This is the outside of a C13 connector with a sideways cable: it enters an inlet's recess, 16.5 mm deep, one way round only, may stand 25 mm behind the rim, and is pulled out by hand with up to 50 N. Depths run from its face and widths from its centreline: the nose must be 22.2 to 23 x 15.1 to 15.8 mm and at least 18 mm long, over a hard contact housing that starts at 2.5 mm with 3.1 x 5.3 mm entries, 7 mm to each side and 2 mm down, and on the middle 2 mm up. The housing is 20.8 x 11.6 mm at its front, but only its middle, 6.8 mm wide, rises higher than 3.7 mm up; it widens by 0.3 mm up to 21.4 mm, where the 21.2 x 11.4 mm plate of its holder shuts it; three loops, 3.4 mm wide, run forward from the plate to 12.5 mm. A polyurethane block, 19.6 x 9.2 mm, fills 23.0 to 35.5 mm and passes on a 60 N cable pull through a shoulder 9.8 mm out, round an 8.8 mm neck that ends 13 mm out; the 6.8 mm cable leaves at 30 mm deep, to the right as one looks at the face with the middle entry up. Tools have two halves and one side core, and 200,000 are needed yearly.

One shot of soft PVC over the housing, block and cable forms everything the user touches. The tool parts through the cable's axis, and its side core forms the pin entries.

- **Nose:** 23 x 15.8 mm and 19 mm long, so it bottoms in the recess with 2.5 mm left before the wider block. Two 4.9 mm bevels set which way it enters.
- **Entries:** funnels narrow from 3.3 x 5.4 mm to the housing's 3.1 x 5.3 mm and guide the pins.
- **Block:** 24 x 18 mm, ending at 39 mm, which is 22.5 mm behind the rim. Six ribs on each broad face give grip. Its side wall takes the polyurethane block's shoulder.
- **Relief:** it ends 32.5 mm out and tapers from 16 to 15 mm. Six slots, 3 mm apart, leave 4 mm bridges that cross in turn, so it bends every way. A 9 mm sleeve stays whole round the cable.

CAD program (FreeCAD, mm):

```python
"""Connector body."""

import math
import FreeCAD as App
import Part
from FreeCAD import Vector

DRAFT, CORE_DRAFT, FACE_R = 1, 0.5, 0.4
POLE_PITCH, EARTH_OFFSET = 14, 4
POLE_Y, POLE_Z = POLE_PITCH / 2, EARTH_OFFSET / 2
PLUG_POLES = {"live": (POLE_Y, -POLE_Z), "neutral": (-POLE_Y, -POLE_Z), "earth": (0, POLE_Z)}
CONNECTOR_POLES = {pole: (-y, z) for pole, (y, z) in PLUG_POLES.items()}
NOSE_W, NOSE_H, NOSE_L, NOSE_BEVEL, NOSE_R = 23, 15.8, 19, 4.9, 2.5
ENTRY_H = 5
CABLE_D = 6.8
CONNECTOR_RELIEF = (11, 32.5, 16, 15)
SLOT_W, SLOT_DRAFT, TIP_R = 1.2, 2, 1.2
SLEEVE_D = 9  # floor of the slots
CONNECTOR_SLOT_Y, CONNECTOR_SLOT_PITCH, CONNECTOR_SLOTS, BRIDGE = 14.7, 3, 6, 4
FIELD_DEPTH = 0.4
BLOCK_W, BLOCK_H, BLOCK_END, BLOCK_R, EDGE_R = 24, 18, 39, 1.8, 0.6
FIELD_X, FIELD_L, FIELD_W = 29, 17, 18.5
RIB_X, RIB_PITCH, RIB_W, RIBS = 34.2, 1, 0.5, 6
DISC_X, DISC_D, EXIT_X = 12, 8, 30
MOUTH_W, MOUTH_H = 3.3, 5.4
STRIP_T = 0.5
FLOOR_Z = -3.8
HOUSING_X = 2.5
HOUSING_R = 2.9
WALL = 1.3
POCKET_W = 4.2
PLAY = 0.1
POCKET_LOW = FLOOR_Z - STRIP_T - PLAY
SEAT_W = 3.1
SEAT_H = 5.3
HOLDER_X = 21.4
HOLDER_T = 1.6
HOLDER_W = 21.2
HOLDER_H = 11.4
HOLDER_END = HOLDER_X + HOLDER_T
LOOP_Y, LOOP_Z, LOOP_W, LOOP_T, LOOP_X, WINDOW_W = 6, 3.95, 3.4, 1, 12.5, 1.6
CATCH_X = 14.4
INNER_END, INNER_W, INNER_H, INNER_R, NECK_D, NECK_END = 35.5, 19.6, 9.2, 4, 8.8, 13
ANCHOR_L, CLAMP_L = 7, 14  # the cable runs on beyond the relief, through the mould's clamp
CONNECTOR_JACKET_Y = NECK_END - ANCHOR_L
LATCHES = [(LOOP_Y, LOOP_Z), (-LOOP_Y, LOOP_Z), (0, -LOOP_Z)]


def rounded(points, radii):
    """Closed wire round the points, with an arc at each corner that has a radius."""
    corners = []
    for i, (point, radius) in enumerate(zip(points, radii)):
        back = (points[i - 1] - point).normalize()
        ahead = (points[(i + 1) % len(points)] - point).normalize()
        half = back.getAngle(ahead) / 2
        reach = radius / math.tan(half)
        middle = point + (back + ahead).normalize() * (radius / math.sin(half) - radius)
        corners.append((point + back * reach, middle, point + ahead * reach))
    edges = []
    for i, (first, middle, last) in enumerate(corners):
        if radii[i]:
            edges.append(Part.Arc(first, middle, last).toShape())
        edges.append(Part.LineSegment(last, corners[(i + 1) % len(corners)][0]).toShape())
    return Part.Wire(edges)


def tapered(x, y, z, length, width, height, draft, radii=(0, 0, 0, 0)):
    """A block that stands on a rectangle centred on x, y; its sides lean in by the draft."""
    wires = []
    for rise in (0, height):
        lean = rise * math.tan(math.radians(draft))
        u, v = length / 2 - lean, width / 2 - lean
        points = [
            Vector(x - u, y - v, z + rise),
            Vector(x + u, y - v, z + rise),
            Vector(x + u, y + v, z + rise),
            Vector(x - u, y + v, z + rise),
        ]
        wires.append(rounded(points, [radius - lean if radius else 0 for radius in radii]))
    return Part.makeLoft(wires, True, True)


def mirrored(shape):
    """The shape on the other side of the parting."""
    return shape.mirror(Vector(0, 0, 0), Vector(0, 0, 1))


def rod(start, end, diameter):
    """A cylinder along the cable's exit."""
    return Part.makeCylinder(diameter / 2, end - start, Vector(EXIT_X, -start, 0), Vector(0, -1, 0))


def keyed(width, height, bevel, radius, draft=DRAFT):
    """Outline with two bevelled corners above and two round ones below; its sides lean in from the parting."""
    y, z, lean = width / 2, height / 2, math.tan(math.radians(draft))
    side = [(y - lean * z, -z), (y, 0), (y - lean * (z - bevel), z - bevel), (y - bevel, z)]
    points = side + [(-u, v) for u, v in reversed(side)]
    radii = [radius, 0, radius / 3, radius / 3]
    return rounded([Vector(0, u, v) for u, v in points], radii + radii[::-1])


def slot(x, y, length, z=0):
    """A slot of a flex relief, open to the upper half of the mould from z outward."""
    depth = 10
    return tapered(x, y, z, length, SLOT_W, depth, -SLOT_DRAFT)


def relief(slots):
    """Tapered flex relief along the cable's exit; its slots stop on a sleeve round the cable."""
    start, end, root, tip = CONNECTOR_RELIEF
    points = [(0, -start), (root / 2, -start), (tip / 2, 0.3 - end), (CABLE_D / 2, -end), (0, -end)]
    profile = rounded([Vector(EXIT_X + x, y, 0) for x, y in points], [0, 0, TIP_R, 0, 0])
    part = Part.Face(profile).revolve(Vector(EXIT_X, 0, 0), Vector(0, 1, 0), 360)
    for opening in slots:
        part = part.cut(opening).cut(mirrored(opening))
    return part.fuse(rod(start, end - 1, SLEEVE_D)).removeSplitter()


def housing_shape():
    """A block round the three pockets, widening towards the holder."""
    width = POCKET_W + 2 * WALL
    length = HOLDER_X - HOUSING_X
    block = tapered(
        0,
        0,
        0,
        POLE_PITCH + width,
        2 * (WALL - POCKET_LOW - POLE_Z),
        length,
        -CORE_DRAFT,
        (0, 0, HOUSING_R, HOUSING_R),  # clear of the nose's bevels
    )
    tubes = [
        tapered(y, z, 0, width, ENTRY_H + 2 * WALL, length, -CORE_DRAFT, (0.6, 0.6, 0.6, 0.6))
        for y, z in CONNECTOR_POLES.values()
    ]
    housing = block.multiFuse(tubes).removeSplitter()
    # x, y, z become y, z, x
    housing.Placement = App.Placement(Vector(HOUSING_X, 0, 0), App.Rotation(Vector(1, 1, 1), 120))
    return housing


def holder_plate():
    plate = Part.makeBox(HOLDER_T, HOLDER_W, HOLDER_H, Vector(HOLDER_X, -HOLDER_W / 2, -HOLDER_H / 2))
    plate = plate.makeFillet(0.6, [edge for edge in plate.Edges if edge.BoundBox.XLength > HOLDER_T / 2])
    # the opening of each loop runs on as a notch in the plate's rim
    for y, z in LATCHES:
        window = tapered(
            z + math.copysign(WINDOW_W - PLAY, z),
            y,
            0,
            2 * WINDOW_W,
            WINDOW_W,
            HOLDER_END - CATCH_X + PLAY,
            CORE_DRAFT,
        )
        window.Placement = App.Placement(Vector(HOLDER_END, 0, 0), App.Rotation(Vector(0, 1, 0), -90))
        plate = plate.cut(window)
    return plate


def latched_shape():
    """Housing and holder as the melt meets them; it presses the loops onto the housing."""
    loops = [
        Part.makeBox(HOLDER_X - LOOP_X, LOOP_W, 2 * LOOP_T, Vector(LOOP_X, y - LOOP_W / 2, z - LOOP_T))
        for y, z in LATCHES
    ]
    shape = housing_shape().fuse(holder_plate())
    for loop in loops:
        shape = shape.fuse(loop)
    return shape.removeSplitter()


def connector_cable():
    return rod(CONNECTOR_JACKET_Y, CONNECTOR_RELIEF[1] + CLAMP_L, CABLE_D)


def connector_inner_shape():
    half = tapered(INNER_END / 2, 0, 0, INNER_END, INNER_W, INNER_H / 2, DRAFT, (0, 0, INNER_R, 0))
    beyond_holder = Part.makeBox(
        INNER_END, 2 * INNER_W, 2 * INNER_H, Vector(HOLDER_END, -INNER_W, -INNER_H)
    )
    return (
        half.fuse(mirrored(half))
        .common(beyond_holder)
        .fuse(rod(0, NECK_END, NECK_D))
        .removeSplitter()
    )


def block_shape():
    floor = BLOCK_H / 2 - FIELD_DEPTH
    field = tapered(FIELD_X, 0, floor, FIELD_L, FIELD_W, 1, -10, (0.5, 0.5, 0.5, 0.5))
    ribs = [
        tapered(
            RIB_X + (k - (RIBS - 1) / 2) * RIB_PITCH, 0, floor, RIB_W, FIELD_W - 0.6, FIELD_DEPTH, 10
        )
        for k in range(RIBS)
    ]
    half = tapered(
        (NOSE_L + BLOCK_END) / 2,
        0,
        0,
        BLOCK_END - NOSE_L,
        BLOCK_W,
        BLOCK_H / 2,
        DRAFT,
        (0, BLOCK_R, BLOCK_R, 0),
    )
    top = max(half.Faces, key=lambda face: face.CenterOfMass.z)
    half = half.makeFillet(EDGE_R, top.Edges).cut(field).multiFuse(ribs).removeSplitter()
    return half.fuse(mirrored(half)).removeSplitter()  # the same grip underneath


def connector_shape():
    disc = Part.makeCone(
        DISC_D / 2,
        DISC_D / 2 + math.tan(math.radians(10)),
        1,
        Vector(DISC_X, 0, FIELD_DEPTH - NOSE_H / 2),
        Vector(0, 0, -1),
    )
    slots = []
    for k in range(CONNECTOR_SLOTS):  # crossed, so that it bends every way
        y = -CONNECTOR_SLOT_Y - k * CONNECTOR_SLOT_PITCH
        if k % 2:
            slots += [slot(EXIT_X + side * (BRIDGE / 2 + 5), y, 10) for side in (1, -1)]
        else:
            slots += [slot(EXIT_X, y, 20, BRIDGE / 2)]
    outline = keyed(NOSE_W, NOSE_H, NOSE_BEVEL, NOSE_R)  # IEC 60320 C13
    nose = Part.Face(outline).extrude(Vector(NOSE_L + 1, 0, 0))
    front = min(nose.Faces, key=lambda face: face.CenterOfMass.x)
    nose = nose.makeFillet(FACE_R, front.Edges).cut(disc)
    return nose.fuse(block_shape()).fuse(relief(slots)).removeSplitter()


def funnel(y, z):
    wires = []
    for x, width, height in ((0, MOUTH_W, MOUTH_H), (HOUSING_X, SEAT_W, SEAT_H)):
        points = [
            Vector(x, y + u * width / 2, z + v * height / 2)
            for u, v in ((-1, -1), (1, -1), (1, 1), (-1, 1))
        ]
        wires.append(Part.makePolygon(points + points[:1]))
    return Part.makeLoft(wires, True, True)


part = connector_shape().cut(latched_shape()).cut(connector_inner_shape()).cut(connector_cable())
for y, z in CONNECTOR_POLES.values():
    part = part.cut(funnel(y, z))

result = part.removeSplitter()
Part.show(result)
```
